A tube of 6.35 mm outside diameter is sealed by a soft PTFE ring, and a second ring behind it must grip the tube against a 66 N pull. That second ring is yours. From the soft ring's rear face as datum, a recess 8.3 mm in diameter goes in 0.8 mm, then narrows at 45° to 6.45 mm. On the other side the nut's end wall stands 3.7 mm away at 6.45 mm diameter and leans 10° toward the datum as it runs out to a 10.8 mm pocket. The nut turns while it pushes, with up to about 380 N, and that twist mustn't reach the seal. The soft ring's rear face needs backing against creep once tight. The tube slides in from the nut side beforehand. Expect 200 °C and acid vapour, and 20,000 pieces a year.

PFA stands the heat and acid, is firmer than the PTFE ring, and can be injection moulded at this volume. It also slides on the nut, so the nut can turn without dragging the seal round.

The nose is 8.2 mm in diameter with a 45° chamfer to 6.9 mm. Pushed into the recess, it cams a sharp 6.40 mm edge onto the tube. Behind the edge the bore widens to 6.55 mm, with a lead-in for the tube.

The nose section is about 20 mm² and would see 19 MPa at 380 N, above PFA's yield of about 14 MPa. A 10.6 mm flange therefore lands on the soft ring after 0.8 mm of closing and shares the load. The back slopes 10° to match the wall, which also presses the ring inward. The mould parts round the flange, and a small flat keeps the gate's stub clear of the pocket.

The model, in build123d:

```python
"""Back ferrule.

z = 0 is the nose's tip, and z rises toward the nut. When the pieces just touch, before tightening,
the brief's datum, the soft ring's rear face, lies at z = 1.5.
"""

from math import radians, tan
from build123d import *

def slope(angle):
    return tan(radians(angle))


TUBE_D = 6.35
FERRULE_D, EDGE_R = 10.6, 0.3
SLIDE_D = TUBE_D + 0.1
BACK_L, BACK_TIP_D, BACK_NOSE_D, BACK_NOSE_L = 5.2, 6.9, 8.2, 2.3
BACK_SLOPE, LEAD_IN = 10, 0.3
GRIP_D, BACK_BORE_D = TUBE_D + 0.05, TUBE_D + 0.2
BACK_FLAT_Y = FERRULE_D / 2 - 0.25  # keeps the gate's stub clear of the nut
CAM_ANGLE = 45
CAM_L = (BACK_NOSE_D - BACK_TIP_D) / 2 / slope(CAM_ANGLE)
LEAD_IN_D = BACK_BORE_D + 2 * LEAD_IN


def back_drop(d):
    """How far the back ferrule's sloping back, and the nut's end wall, fall from the bore to diameter d."""
    return (d - SLIDE_D) / 2 * slope(BACK_SLOPE)


def half(*rows):
    """Half section of a round piece, from rows of (diameter, z)."""
    return [(d / 2, z) for d, z in rows]


entry_z = BACK_L - back_drop(LEAD_IN_D)
# Pulled up, the nose has closed on the tube and the flange backs the front ferrule's rear face against creep
with BuildPart() as ferrule:
    with BuildSketch(Plane.XZ) as section:
        Polygon(half((GRIP_D, 0), (BACK_TIP_D, 0), (BACK_NOSE_D, CAM_L), (BACK_NOSE_D, BACK_NOSE_L),
                     (FERRULE_D, BACK_NOSE_L), (FERRULE_D, BACK_L - back_drop(FERRULE_D)), (LEAD_IN_D, entry_z),
                     (BACK_BORE_D, entry_z - LEAD_IN)), align=None)
        fillet(section.vertices().group_by(Axis.X)[-1], EDGE_R)
    revolve(axis=Axis.Z)
    split(bisect_by=Plane.XZ.offset(-BACK_FLAT_Y))

result = ferrule.part
```
